- Holds the SMA socket of a drone's video antenna at the tail, between deck and top plate.
- Datum: midpoint between two 7 mm pillars, on the deck's top face; y aft, z up. The pillars stand at x = ±22.5, and the mount goes on from above.
- Top plate: underside at z = 45, with a notch 18 mm wide at y = −18 that opens to 34 mm at y = 8.
- Two 2.9 × 9.5 mm tapping screws come up through the 2 mm deck at x = ±13.
- Socket: outer face at y = 13, z = 41, pointing aft and 20° up. Thread 1/4-36 (6.35 mm), hexagon 8 mm across flats behind the panel, fed from behind.
- The antenna, 220 mm long and 16 g, is screwed on by hand; the socket must not turn.
- Warm air from a transmitter ahead must get out.
- 500 a year.

The tilted socket, upright sleeves and screw bosses face different ways, which printing in PA12 powder allows in one piece. Two sleeves, 14 mm outside with 7.4 mm bores, slide over the pillars and take the antenna's sideways pull. They are 44.6 mm high, 0.4 mm short of the top plate, so the two tapping screws alone draw the mount down on the deck. Their bosses are 7 mm across and 11 mm high, with 2.3 mm pilot holes.

A 3 mm wall joins the sleeves. Its 16 × 18 mm window lets the warm air out.

The socket's block is 20 mm wide, so it rises through the notch. Its front wall is 3 mm thick, with a 6.5 mm hole. Behind that, an 8.4 mm hexagonal pocket, open at the back, lets the socket in with its cable and stops it from turning while the antenna is screwed on.

CAD program (build123d, mm):

```python
"""Antenna mount. Two sleeves for the tail standoffs, a wall between them and the socket's block, which rises through the top plate's notch."""

from build123d import *

UP = (Align.CENTER, Align.CENTER, Align.MIN)
DOWN = (Align.CENTER, Align.CENTER, Align.MAX)
SIDES = (1, -1)
PRINT_PLAY = 0.4
BUTTON_HEADS = {3: (5.7, 1.65, 2), 4: (7.6, 2.2, 2.5)}  # ISO 7380
TAPPING_PILOT = 2.3
PLATE_T = 3
ARM_T = 8
DECK_T = 2
POST_L = 120
STANDOFF_L = 45
Z_CAGE = BUTTON_HEADS[4][1]  # heights count from the ground, where the drone stands on screw heads
Z_POST = Z_CAGE + PLATE_T
Z_CLAMP = Z_POST + POST_L
Z_ARM = Z_CLAMP + DECK_T
Z_DECK = Z_ARM + ARM_T
Z_BAY = Z_DECK + DECK_T
Z_TOP = Z_BAY + STANDOFF_L
TOP_R = 3.5
STANDOFFS = [(side * x, y) for x, y in ((26.5, -212), (22, -82), (22, 85), (22.5, 212)) for side in SIDES]
PILLAR_D = 7
SMA_HOLE = 6.5
SMA_AF = 8
SMA_WALL = 3
SMA_Y, SMA_Z, SMA_RISE = 225, Z_TOP - 4, 20
SMA_BLOCK, SMA_BEVEL = (20, 18, 17), 4
SLEEVE_D, TAIL_WALL, TAIL_WINDOW = 14, 3, (16, 18)
TAIL_SCREW_X, TAIL_BOSS = 13, (7, 11)  # two screws draw the mount down on the deck
TAIL_X, TAIL_Y = STANDOFFS[-2]
SMA_SEAT = Pos(0, SMA_Y, SMA_Z) * Rot(SMA_RISE - 90, 0, 0)  # z points out along the antenna's plug

seat = Pos(0, -TAIL_Y, -Z_BAY) * SMA_SEAT
with BuildPart() as mount:
    with BuildSketch() as plan:
        Rectangle(2 * TAIL_X, TAIL_WALL)
        with GridLocations(2 * TAIL_X, 0, 2, 1):
            Circle(SLEEVE_D / 2)
        fillet(plan.vertices().filter_by_position(Axis.X, -TAIL_X, TAIL_X), 2)
        with GridLocations(2 * TAIL_X, 0, 2, 1):
            Circle((PILLAR_D + PRINT_PLAY) / 2, mode=Mode.SUBTRACT)
    extrude(amount=STANDOFF_L - PRINT_PLAY)
    with BuildSketch(Plane.XZ):
        with Locations((0, STANDOFF_L / 3)):
            RectangleRounded(*TAIL_WINDOW, TOP_R)  # lets the transmitter's air out
    extrude(amount=TAIL_WALL, both=True, mode=Mode.SUBTRACT)
    with GridLocations(2 * TAIL_SCREW_X, 0, 2, 1):
        Cylinder(TAIL_BOSS[0] / 2, TAIL_BOSS[1], align=UP)
        Cylinder(TAPPING_PILOT / 2, TAIL_BOSS[1] - 1.5, align=UP, mode=Mode.SUBTRACT)
    with BuildSketch(Plane(seat)) as block:
        Rectangle(*SMA_BLOCK[:2])
        chamfer(block.vertices().group_by(Axis.Y)[0], SMA_BEVEL)
        fillet(block.vertices(), 2)
    extrude(amount=-SMA_BLOCK[2])
    with Locations(seat):
        Cylinder(SMA_HOLE / 2, SMA_WALL, align=DOWN, mode=Mode.SUBTRACT)
    with BuildSketch(Plane(seat).offset(-SMA_WALL)):
        RegularPolygon((SMA_AF + PRINT_PLAY) / 2, 6, major_radius=False)  # keys the socket while the antenna is screwed on
    extrude(amount=-SMA_BLOCK[2], mode=Mode.SUBTRACT)

result = mount.part
```
